- One of two side plates that join the hand of an underwater arm to its wrist actuator; two a year.
- Datum: the wrist's turning axis, at the arm's centre; z up, x sideways.
- The actuator turns a hexagon pin, 19.08 mm across flats, which is pressed into both plates. It gives up to 200 N m, shared by the two. Against a push on the hand it holds up to about 310 N m, where its relief valve opens.
- Inner face 42.5 mm from the centre, outer face 52.5 mm. A 44 mm boss is screwed to the pin's end and bears on the outer face.
- The hand's body is 96 mm wide, with its top at z = -68. It has M6 threads at x = ±38, z = -98 and -138.
- An angle reader, 12 mm in diameter, must look through one of the plates at z = -30.
- Sea water to 2,500 m.

The neighbours leave 10 mm between the faces, so the question is whether 10 mm of 6061-T6 can take the pin. Each plate gets 100 N m from the actuator, and up to 155 N m when the hand is pushed. On six flats that press over half their length, the peak is roughly 165 MPa in the first case, below the alloy's 240 MPa or so, but 255 MPa in the second. That is over the yield in plain tension, yet under the 340 MPa or so that the alloy bears in a hole with solid metal round it. So 10 mm will do, with a third in hand, and the press fit of 0.03 mm keeps the flats from hammering.

That fit decides the process as well. The outline is milled from plate, but the hexagon is broached after drilling, because a cutter would leave round corners and a laser would not hold a few hundredths of a millimetre.

The plate is as wide as the hand's body, 96 mm, down at the four M6 screws. It narrows toward the axis and ends in a rounded top 38 mm above it, which leaves 28 mm of metal over the pin and a full seat for the boss.

Both plates have the reader's hole, though only one uses it, so left and right are the same piece.

The model, in FreeCAD:

```python
"""Hand cheek, drawn flat: y here is the brief's z, and z runs outward from the inner face, 42.5 mm from the arm's centre."""

import math
import FreeCAD as App
import Part
from FreeCAD import Vector

FORK_GAP = 85
FORK_W = 105
WRIST_HEX = 19
MAGNET_RING = (52, 68, 2)
READ_HEAD_D = 12
READ_HEAD_R = (MAGNET_RING[0] + MAGNET_RING[1]) / 4
HAND_W = 96
CHEEK_SCREWS = [(x, z) for x in (-38, 38) for z in (-98, -138)]
CLEAR = {3: 3.4, 4: 4.5, 5: 5.5, 6: 6.6, 8: 9, 10: 11, 12: 13.5, 16: 17.5}


def polar(r, angle):
    return r * math.cos(math.radians(angle)), r * math.sin(math.radians(angle))


def ring_of(r, count, start=0):
    return [polar(r, start + 360 * k / count) for k in range(count)]


def outline(corners):
    """A face through corners (u, v), or (u, v, radius) where they are rounded."""
    points, ends = [Vector(c[0], c[1], 0) for c in corners], []
    for k, corner in enumerate(corners):
        here, r = points[k], corner[2] if len(corner) > 2 else 0
        if not r:
            ends.append((here, None, here))
            continue
        back = (points[k - 1] - here).normalize()
        on = (points[(k + 1) % len(points)] - here).normalize()
        half = back.getAngle(on) / 2
        reach = r / math.tan(half)
        middle = here + (back + on).normalize() * (r / math.sin(half) - r)
        ends.append((here + back * reach, middle, here + on * reach))
    edges = []
    for k, (start, middle, end) in enumerate(ends):
        if (start - ends[k - 1][2]).Length > 1e-6:
            edges.append(Part.LineSegment(ends[k - 1][2], start).toShape())
        if middle is not None:
            edges.append(Part.Arc(start, middle, end).toShape())
    return Part.Face(Part.Wire(edges))


def mirrored(half):
    """The corners of one half, followed by those of the other."""
    return half + [(-c[0], *c[1:]) for c in reversed(half)]


def hexagon(flats, turn=0):
    return ring_of(flats / math.sqrt(3), 6, turn)


def prism(corners, start, end):
    face = outline(corners).translated(Vector(0, 0, start))
    return face.extrude(Vector(0, 0, end - start))


def rods(d, length, points):
    return [Part.makeCylinder(d / 2, length, Vector(x, y, 0)) for x, y in points]


cheek = prism(mirrored([(HAND_W / 2, -150, 8), (HAND_W / 2, -70, 60), (36, 38, 37)]), 0, (FORK_W - FORK_GAP) / 2)
cheek = cheek.cut(prism(hexagon(WRIST_HEX + 0.05), 0, 10))
cheek = cheek.cut(rods(READ_HEAD_D, 10, [(0, -READ_HEAD_R)]))
cheek = cheek.cut(rods(CLEAR[6], 10, CHEEK_SCREWS))

result = cheek
Part.show(result)
```
